This housing carries a two-jaw air gripper at 7 bar, 400 a year; sizes in mm run from its mounting face's centre. Two sealed 50 long pistons run in a 38.1 bore at z 38.1, out to x ±62.7 against the caps' 4 mm spigots, and their 11 mm pins (x ±25 to ±37.7) join T-footed jaws (foot 31.5 × 8.12 from z 64.04, neck 18.92, flange from z 80.04, 180 N m) to 6 mm racks guided at 20.96 and 7.46 off centre, and a central pinion's 8 mm pivot. It takes caps (#10-32 at y ±19.5, z 57.2 and y 0, z 7.5; air at y −14.5, z 18.4, and at −x also y 18.5, z 22), a 90.4 × 5.7 cover (#8-32 at ±(24, 20.3), ±(40, 20.3)), dovetail switches (10.4 mouth, 4.8 deep, 76°) and a 1/4-20 adapter (±56, ±19; 6.35 dowels at ±56, 9.5).

Pistons, strokes and spigots set the length at 133.4 mm. I mill it from 6061-T6 bar: at 400 a year a casting would still need every working face cut. T-slot, bore, closing passage and switch groove run right through, so cutters enter from the ends or side.

The switch groove leaves 1.55 mm to the bore. Across its 12.8 mm floor, 7 bar gives 0.7 × 12.8² / (2 × 1.55²) = 24 MPa, which is safe.

The pin slots are 11.6 mm wide, 0.3 mm clear of each side of the pin. The bore is scooped 0.55 mm deep round them, with 14° ramps, so that passing seals and bands don't meet an edge.

The cavity's own walls guide the racks. The cover's recess is 6 mm deep, so the 5.7 mm cover stays 0.3 mm below the mounting face. Hard anodising protects the slot from wear; the bore is honed afterwards for the seals.

The model, in build123d:

```python
"""Body."""

import math
from collections import namedtuple
from build123d import *

Thread = namedtuple("Thread", "d pitch core")
UNC_8 = Thread(4.17, 0.794, 3.45)  # #8-32
UNF_10 = Thread(4.83, 0.794, 4.05)  # #10-32
UNC_1_4 = Thread(6.35, 1.27, 5.1)  # 1/4-20
DRILL_POINT = 140
LEAD_IN = 0.4
REAM_STOCK, REAM_RUN_OUT = 0.2, 0.6
WAYS = (-1, 1)  # jaw A at the ported end, jaw B at the far end
BODY_L, BODY_W, BODY_H = 133.4, 50.8, 79.4
STROKE = 12.7  # of each jaw
BORE_D, BORE_Z, BORE_LEAD = 38.1, 38.1, 0.9
SLOT_Z, SLOT_W, SLOT_H, NECK_W, LIP_CHAMFER = 64, 32, 8.2, 19, 0.5  # T-slot
GROOVE_Z, GROOVE_W, GROOVE_DEPTH, GROOVE_ANGLE = 39.5, 10.4, 4.8, 76  # dovetail for the switches
GROOVE_FLARE = 1 / math.tan(math.radians(GROOVE_ANGLE))
GROOVE_FLOOR_W = GROOVE_W + 2 * GROOVE_DEPTH * GROOVE_FLARE
MOUNT_HOLES = [(x, y) for x in (-56, 56) for y in (-19, 19)]  # 1/4-20 to the robot's adapter
MOUNT_THREAD, MOUNT_DRILLED = 10, 12.2
MOUNT_DOWELS = [(x, 9.5) for x, y in MOUNT_HOLES if y > 0]  # off centre, so that it mounts one way
MOUNT_DOWEL_D, MOUNT_DOWEL_DEPTH = 6.35, 8
PORT_Y = 14.5
PASSAGE_D = 6
RISER_D = 3
CLOSE_WAY, OPEN_WAY = (-PORT_Y, 18.4), (18.5, 22)  # y, z of the lengthwise passages
OPEN_WAY_DEPTH = BODY_L / 2 + RISER_D / 2 + 0.5
RISER_Y, RISER_THREAD, RISER_DRILLED, RISER_TOP = 16, 6.2, 11, 31  # drilled from the roof of the gear cavity
CAP_SCREWS = [(-19.5, 57.2), (19.5, 57.2), (0, 7.5)]  # y, z
CAP_THREAD, CAP_DRILLED = 12.5, 15
SPIGOT_L = 4
PISTON_L = BODY_L / 2 - SPIGOT_L - STROKE
PIN_CLOSED = PISTON_L / 2  # from the middle of the body to a drive pin
PIN_OPEN = PIN_CLOSED + STROKE
RECESS_L = 91
RECESS_Z = 6
COVER_SCREWS = [(way * x, way * 20.3) for way in WAYS for x in (24, 40)]  # beside the racks
COVER_THREAD = 7.7
COVER_DRILLED = 9.2
GEAR_T, GEAR_FLOAT = 6, 0.4
CAVITY_Z = RECESS_Z + GEAR_T + GEAR_FLOAT
LANE_OUTER, LANE_INNER, LANE_END, LANE_TIP, CAVITY_R = 21, 7.5, 45.3, 18, 3.5  # the walls that guide a rack's back and its eye, and where they end
PIVOT_DEPTH = 4.2
PIVOT_SEAT_D = 7.97
PIN_SLOT_W, PIN_SLOT_X = 11.6, (PIN_OPEN + PIN_CLOSED) / 2
SCOOP_D, SCOOP_DEPTH, SCOOP_ANGLE, SCOOP_PAST = 32, 0.55, 14, 1.6  # its ramps run out so far past the slot
SCOOP_SLOPE, SCOOP_OFF = math.tan(math.radians(SCOOP_ANGLE)), (BORE_D - SCOOP_D) / 2 + SCOOP_DEPTH
SCOOP_FLAT = STROKE + PIN_SLOT_W + 2 * (SCOOP_PAST - SCOOP_DEPTH / SCOOP_SLOPE)
UP, DOWN = (Align.CENTER, Align.CENTER, Align.MIN), (Align.CENTER, Align.CENTER, Align.MAX)


def facing(point, normal):
    """A place on a face, z out of the metal."""
    return Plane(origin=point, z_dir=normal).location


def point_length(d, angle=DRILL_POINT):
    return d / 2 / math.tan(math.radians(angle / 2))


def flat_hole(d, depth):
    Cylinder(d / 2, depth, align=DOWN, mode=Mode.SUBTRACT)


def drilled_hole(d, depth):
    flat_hole(d, depth)
    with Locations((0, 0, -depth)):
        Cone(0, d / 2, point_length(d), align=DOWN, mode=Mode.SUBTRACT)


def mouth(d, size=LEAD_IN, angle=90):
    Cone(d / 2, d / 2 + size * math.tan(math.radians(angle / 2)), size, align=DOWN, mode=Mode.SUBTRACT)


def tapped_hole(thread, depth, drilled):
    drilled_hole(thread.core, drilled)
    flat_hole(thread.d, depth)


def reamed_hole(d, depth):
    flat_hole(d - REAM_STOCK, depth + REAM_RUN_OUT)
    flat_hole(d, depth)
    mouth(d)


def both_sides(half):
    """A profile that is symmetric about its second axis."""
    return half + [(-u, v) for u, v in reversed(half)]


def cavity_outline():
    half = [(-LANE_END, -LANE_INNER), (-LANE_TIP, -LANE_INNER), (-LANE_TIP, -LANE_OUTER), (LANE_END, -LANE_OUTER)]
    with BuildSketch() as outline:
        Polygon(*half, *[(-x, -y) for x, y in half], align=None)
        fillet(outline.vertices(), CAVITY_R)
    return outline.sketch


end, side = BODY_L / 2, BODY_W / 2
with BuildPart() as body:
    Box(BODY_L, BODY_W, BODY_H, align=UP)
    with BuildSketch(Plane.YZ):  # T-slot, bore, closing passage and switch groove run right through
        lip, neck = SLOT_Z + SLOT_H, NECK_W / 2
        Polygon(*both_sides([(SLOT_W / 2, SLOT_Z), (SLOT_W / 2, lip), (neck + LIP_CHAMFER, lip), (neck, lip + LIP_CHAMFER), (neck, BODY_H)]), align=None)
        with Locations((0, BORE_Z)):
            Circle(BORE_D / 2)
        with Locations(CLOSE_WAY):
            Circle(PASSAGE_D / 2)
        floor = -side + GROOVE_DEPTH
        Polygon((-side, GROOVE_Z - GROOVE_W / 2), (floor, GROOVE_Z - GROOVE_FLOOR_W / 2), (floor, GROOVE_Z + GROOVE_FLOOR_W / 2), (-side, GROOVE_Z + GROOVE_W / 2), align=None)
    extrude(amount=end, both=True, mode=Mode.SUBTRACT)
    Box(RECESS_L, BODY_W, RECESS_Z, align=UP, mode=Mode.SUBTRACT)
    extrude(cavity_outline(), amount=CAVITY_Z, dir=(0, 0, 1), mode=Mode.SUBTRACT)
    with BuildSketch():  # slots for the drive pins
        with GridLocations(2 * PIN_SLOT_X, 0, 2, 1):
            SlotCenterToCenter(STROKE, PIN_SLOT_W)
    extrude(amount=SLOT_Z, mode=Mode.SUBTRACT)
    for way in WAYS:
        for up in (-1, 1):
            middle, flat, r = (way * PIN_SLOT_X, 0, BORE_Z + up * SCOOP_OFF), SCOOP_FLAT / 2, SCOOP_D / 2
            with BuildSketch(Plane(middle, (1, 0, 0), (0, 0, 1))):
                Polygon(*both_sides([(flat + 1 / SCOOP_SLOPE, 0), (flat + 1 / SCOOP_SLOPE, r - 1), (flat, r)]), align=None)
            revolve(axis=Axis(middle, (1, 0, 0)), mode=Mode.SUBTRACT)
        with Locations(facing((way * end, 0, BORE_Z), (way, 0, 0))):
            mouth(BORE_D, BORE_LEAD, 60)
        with Locations(*[facing((way * end, y, z), (way, 0, 0)) for y, z in CAP_SCREWS]):
            tapped_hole(UNF_10, CAP_THREAD, CAP_DRILLED)
    with Locations(facing((-end, *OPEN_WAY), (-1, 0, 0))):
        drilled_hole(PASSAGE_D, OPEN_WAY_DEPTH)
    under = (0, 0, -1)
    with Locations(facing((0, RISER_Y, CAVITY_Z), under)):  # riser to the room between the pistons
        tapped_hole(UNF_10, RISER_THREAD, RISER_DRILLED)
        drilled_hole(RISER_D, RISER_TOP - CAVITY_Z)
    with Locations(facing((0, 0, CAVITY_Z), under)):
        reamed_hole(PIVOT_SEAT_D, PIVOT_DEPTH)
    with Locations(*[facing((x, y, RECESS_Z), under) for x, y in COVER_SCREWS]):
        tapped_hole(UNC_8, COVER_THREAD, COVER_DRILLED)
    with Locations(*[facing((x, y, 0), under) for x, y in MOUNT_HOLES]):
        tapped_hole(UNC_1_4, MOUNT_THREAD, MOUNT_DRILLED)
    with Locations(*[facing((x, y, 0), under) for x, y in MOUNT_DOWELS]):
        reamed_hole(MOUNT_DOWEL_D, MOUNT_DOWEL_DEPTH)

result = body.part
```
